Between the forearm and the tray of a desk arm we need a piece that lets the tray be tilted by hand. Its front face is the datum, centred on the wrist axis.

The tray bears on that face and has two tenons, 7.8 mm wide, 6.8 mm high and 9 mm long. They sit 14 mm each side of the axis and 0.4 mm below it. The forearm's front face is at 14.5 mm; its end is 48 mm wide and has an 18 mm bore, 5.9 mm long. A friction washer, 24 × 19 mm and 2.9 mm thick under load, lies in front of it.

A cap behind has jaws 12.2 mm apart and 2 mm deep, and must seat at 22.7 mm and turn with our piece. An M3 × 8 screw through its 2 mm floor holds it against a 24 N spring. Tray and load twist the joint with up to 0.07 N m. Keep the weight down, since it hangs far out. Quantity: 5 a year.

Low weight matters more than strength here, so the drum is a hollow cup. It is 48 mm across to match the forearm's end and 14 mm thick, with a 1.7 mm face and a 1.8 mm wall. A 25 mm boss in the middle rises to 11.6 mm and carries the friction washer.

From the boss stands a 17.6 mm post with 0.4 mm of play in the bore. It ends at 22.7 mm in two flats 12 mm apart and 2.2 mm long, so the cap seats on the tip and turns with the drum. A 4 mm hole takes a heat-set M3 insert.

The thin face alone could not hold the tray. A beam across the cup therefore surrounds two mortises, 8 × 7 mm and 10 mm deep, which leave room for glue round the 9 mm tenons. The drum is filament printed in PLA, face down, so cup and post stand upright and need no support.

CAD program (build123d, mm):

```python
"""Wrist drum. Its front face lies at z = 0, centred on the wrist axis; z runs back toward the forearm and +y points down."""

from build123d import *

LINK_THICK, LINK_EDGE, LINK_GAP = 14, 0.4, 0.5
UPPER_WIDTH = 48
FACE, WALL, WEB = 1.7, 1.8, 1.4  # the drum is hollowed from the back; WEB is the beam's wall above and below the mortises
TRAY_BELOW = 3.8
TENON_WIDTH, TENON_HEIGHT, TENON_LENGTH, TENON_PITCH = 8, 7, 9, 28
RUN_PLAY, KEY_PLAY, END_PLAY, LEAD_IN, GLUE_ROOM = 0.4, 0.2, 0.2, 0.5, 1
BORE = 18
ROOT_FILLET = 0.6
KEY_FLATS = 12
WRIST_KEY_LENGTH = 2
CAP_FLOOR = 2
SEAT_D = 25
CAP_SUNK = 0.3  # the screw's head ends this far inside the forearm's back
WASHER_FITTED = 2.9
SCREW_HEAD_HEIGHT = 3
INSERT_D = 4
INSERT_DEPTH = 12
PLAIN_THICK = 0.5
JOURNAL = BORE - RUN_PLAY
WRIST_TIP = LINK_THICK - CAP_SUNK - SCREW_HEAD_HEIGHT - PLAIN_THICK - CAP_FLOOR
BASE = (Align.CENTER, Align.CENTER, Align.MIN)
TOP = (Align.CENTER, Align.CENTER, Align.MAX)


def round_edges(part, diameter):
    return part.edges().filter_by(GeomType.CIRCLE).filter_by(lambda edge: abs(2 * edge.radius - diameter) < 0.01)


def post(washer, tip, key_length):
    """Journal and flats along z, with an insert's hole in the tip. The front face of the link that turns on it lies at z = 0, a washer above its root."""
    with BuildPart(mode=Mode.PRIVATE) as pin:
        with Locations((0, 0, tip)):
            Cylinder(JOURNAL / 2, tip + washer, align=TOP)
            with GridLocations(KEY_FLATS + BORE, 0, 2, 1):
                Box(BORE, BORE, key_length + END_PLAY, align=TOP, mode=Mode.SUBTRACT)
        chamfer(pin.edges().group_by(Axis.Z)[-1], LEAD_IN)
        with Locations((0, 0, tip)):
            Hole(INSERT_D / 2, INSERT_DEPTH)
    return pin.part


def post_boss(washer, tip, key_length, angle):
    """A post on the back of a piece; its boss carries the washer."""
    link_face = LINK_THICK + LINK_GAP
    with BuildPart(mode=Mode.PRIVATE) as boss:
        Cylinder(SEAT_D / 2, link_face - washer, align=BASE)
        with Locations(Location((0, 0, link_face), (0, 0, angle))):
            add(post(washer, tip, key_length))
        fillet(round_edges(boss, JOURNAL).group_by(Axis.Z)[0], ROOT_FILLET)
    return boss.part


mortise_y, boss_top = TRAY_BELOW - (TENON_HEIGHT - KEY_PLAY) / 2, LINK_THICK + LINK_GAP - WASHER_FITTED
with BuildPart() as drum:
    Cylinder(UPPER_WIDTH / 2, LINK_THICK, align=BASE)
    chamfer(drum.edges().filter_by(GeomType.CIRCLE), LINK_EDGE)
    with Locations((0, 0, FACE)):
        Cylinder(UPPER_WIDTH / 2 - WALL, LINK_THICK, align=BASE, mode=Mode.SUBTRACT)
    # A beam across the pocket takes the tray's tenons
    with BuildSketch():
        with Locations((0, mortise_y)):
            Rectangle(UPPER_WIDTH, TENON_HEIGHT + 2 * WEB)
        Circle(UPPER_WIDTH / 2 - WALL / 2, mode=Mode.INTERSECT)
    extrude(amount=boss_top)
    add(post_boss(WASHER_FITTED, WRIST_TIP, WRIST_KEY_LENGTH, 0))
    # Mortises for the tray's tenons, open at the front face
    with Locations((0, mortise_y, 0)):
        with GridLocations(TENON_PITCH, 0, 2, 1):
            Box(TENON_WIDTH, TENON_HEIGHT, TENON_LENGTH + GLUE_ROOM, align=BASE, mode=Mode.SUBTRACT)

result = drum.part
```
